Volume is set by hand in a dark hall, so the user should feel where this knob points. It goes on a 6.35 mm shaft with a flat 2.4 mm from the axis, on the side opposite the pointer. Measured from the amplifier's front wall, the flat starts at 7 mm; the shaft ends at 14 mm, the control's threaded bush at 5.3 mm, and its nut, 12.7 mm across flats, at 4.4 mm. The dial's face is at 1.5 mm, with ticks that begin 13 mm from the axis. Nothing may reach beyond 19 mm, where the cabinet's face lies. The control has its own end stops, 300° apart, and people will twist against them. 2,000 a year.

A raised bar that narrows toward its pointer can be read with the fingers. It stands on a 24 mm skirt that stops 1 mm short of the ticks. The knob is 16 mm high and starts 2.5 mm from the wall, so it ends at 18.5. All six of the bar's upright corners are rounded to 2 mm. Left sharp, the right one at the pointer and the left one at the tail would dig into the fingers, which press just there to turn the volume down.

It is compression moulded in black phenolic, then drilled. A 17 mm recess in the back, 3.5 mm deep, swallows the control's nut and bush. The 6.4 mm bore is 12 mm deep and ends 0.5 mm beyond the shaft.

Twisting against the stops would strip a thread cut in phenolic. The M3 set screw therefore runs in a steel nut, in a slot moulded along the pull of the mould and open at the back. The screw bears on the shaft's flat and the nut pushes back on the slot's outer wall, about 3 mm thick. The cross hole is a plain 3.2 mm.

The part in FreeCAD (millimetres):

```python
"""Knob. z = 0 is its back, 2.5 mm in front of the amplifier's front wall."""

import FreeCAD as App
import Part
from FreeCAD import Vector
import math

KNOB_D = 24
KNOB_H = 16
KNOB_BORE = 6.4
KNOB_BORE_L = 12
SET_Z = 9
KNOB_RECESS, SET_HOLE, NUT_Y, NUT_SLOT, NUT_SLOT_L, NUT_DRAFT = 3.5, 3.2, 7.4, (5.8, 2.7), 8.7, 0.5  # the set screw runs in a trapped M3 nut


def turned(*profile):
    points = [Vector(x, 0, z) for x, z in profile]
    face = Part.Face(Part.makePolygon(points + points[:1]))
    return face.revolve(Vector(0, 0, 0), Vector(0, 0, 1), 360)


def tapered(face, r, height, taper):
    """Loft from the face grown by r, narrowing by the taper angle on its way up."""
    bottom = face.makeOffset2D(r).OuterWire if r else face.OuterWire
    top = face.makeOffset2D(r - height * math.tan(math.radians(taper))).OuterWire
    return Part.makeLoft([bottom, top.translated(Vector(0, 0, height))], True, True)


def knob_blank():
    """The knob as moulded, pointing to +y."""
    r, mouth = KNOB_D / 2, NUT_Y + (SET_Z - KNOB_RECESS) * math.tan(math.radians(NUT_DRAFT))
    outline = [(-5, -11), (5, -11), (6, 0), (3, 11.3), (-3, 11.3), (-6, 0), (-5, -11)]
    grip = tapered(Part.Face(Part.makePolygon([Vector(x, y, 0) for x, y in outline])), 0, KNOB_H, 4)
    grip = grip.makeFillet(2, [e for e in grip.Edges if e.BoundBox.ZLength > KNOB_H / 2])
    top = max(grip.Faces, key=lambda f: f.CenterOfMass.z)
    grip = grip.makeFillet(1, top.Edges)
    corner = 0.3
    nut_slot = tapered(
        Part.makePlane(
            NUT_SLOT[0] - 2 * corner,
            NUT_SLOT[1] - 2 * corner,
            Vector(corner - NUT_SLOT[0] / 2, corner - mouth, KNOB_RECESS),
        ),
        corner,
        NUT_SLOT_L,
        NUT_DRAFT,
    )
    return (
        grip.fuse(turned((0, 0), (r, 0), (r - 0.2, 3), (r - 2, 6), (0, 6.5)))
        .cut(turned((0, 0), (8.5, 0), (8.3, KNOB_RECESS), (0, KNOB_RECESS)))  # room for the panel nut
        .cut(nut_slot)  # the set screw's nut slides in from behind
    )


bore = Part.makeCylinder(KNOB_BORE / 2, KNOB_BORE_L)  # for a 1/4 inch shaft
set_hole = Part.makeCylinder(
    SET_HOLE / 2, KNOB_D / 2, Vector(0, -KNOB_D / 2, SET_Z), Vector(0, 1, 0)
)  # clears the set screw

result = knob_blank().cut(bore).cut(set_hole).removeSplitter()
Part.show(result)
```
